For a child's hand exoskeleton we need the strap that ties one finger to the block lying on top of it. The block is 9 mm wide, 5 mm high and 15.5 mm long, with top edges rounded to 1.3 mm, and it rests directly on a finger of 16.6 mm diameter. When the device opens the hand it lifts the finger through this strap, with about 4 N at most.

A therapist closes it with one hand while holding the child's finger with the other, and tightens it for thinner fingers. It touches skin and gets wet. Three fingers of each device use this size, so 90 a year.

One-handed closing and adjustment to the finger suggest hook-and-loop tape. I use 0.5 mm tape, 10 mm wide, which stays within the block's 15.5 mm length and spreads 4 N over about 166 mm² of finger.

The strap is cut as a plain strip about 82 mm long. It is bonded across the top of the block, so it can't get lost and one end is already held. From there it goes down one side, under the finger and up the other side. It closes on itself along the finger's side and onto the block's top.

That overlap is about 17 mm long. Over 170 mm² the 4 N are only 0.02 MPa in shear, so the closure has plenty in hand, and a thinner finger simply lengthens the overlap.

CAD program (CadQuery, mm):

```python
"""Finger strap."""

import math
import cadquery as cq

BLOCK_W = 9
BLOCK_H = 4.7
BLOCK_R = 1.3
UNDERSIDE = -0.3
FINGER_STRAP_W = 10
FINGER_STRAP_T = 0.5
FINGER_R = 8.3


def heading(degrees):
    angle = math.radians(degrees)
    return complex(math.cos(angle), math.sin(angle))


def xy(p):
    return p.real, p.imag


def belt_side(wheels, offset):
    """Points beside a belt that turns left round wheels (u, v, radius): its start, three points for each arc, and its end."""
    wheels = [(complex(u, v), r) for u, v, r in wheels]
    headings = []
    for (a, r), (b, s) in zip(wheels, wheels[1:]):
        span = b - a
        headings.append(heading(math.degrees(math.atan2(span.imag, span.real) - math.asin((s - r) / abs(span)))))
    points = [wheels[0][0] + 1j * headings[0] * offset]
    for (centre, r), d, e in zip(wheels[1:-1], headings, headings[1:]):
        points += [centre - 1j * h * (r - offset) for h in (d, (d + e) / abs(d + e), e)]
    points.append(wheels[-1][0] + 1j * headings[-1] * offset)
    return [xy(p) for p in points]


def draw_side(sketch, points):
    """Lines and arcs through the points of a belt's side, from the first one on."""
    for i in range(1, len(points) - 1, 3):
        sketch = sketch.lineTo(*points[i]).threePointArc(points[i + 1], points[i + 2])
    return sketch.lineTo(*points[-1])


def block_corner(side):
    return side * (BLOCK_W / 2 - BLOCK_R), BLOCK_H - BLOCK_R


def finger_strap_wheels(r):
    """Hook-and-loop tape, bonded on the block. It goes round the finger, and closes on itself up the finger's side and onto the block."""
    t, lap, middle = FINGER_STRAP_T, FINGER_STRAP_T + 0.05, UNDERSIDE - r
    return [
        (r + t / 2, middle + 1.5, 0),
        (*block_corner(1), BLOCK_R + t / 2),
        (*block_corner(-1), BLOCK_R + t / 2),
        (0, middle, r + t / 2),
        (lap + 0.2, middle, r + t / 2),
        (*block_corner(1), BLOCK_R + t / 2 + lap),
        (0, BLOCK_H + t / 2 + lap, 0),
    ]


wheels = finger_strap_wheels(FINGER_R)
outer = belt_side(wheels, -FINGER_STRAP_T / 2)
inner = belt_side(wheels, FINGER_STRAP_T / 2)[::-1]

section = cq.Workplane("YZ").workplane(offset=-FINGER_STRAP_W / 2).moveTo(*outer[0])
section = draw_side(section, outer).lineTo(*inner[0])
section = draw_side(section, inner).close()

result = section.extrude(FINGER_STRAP_W)
```
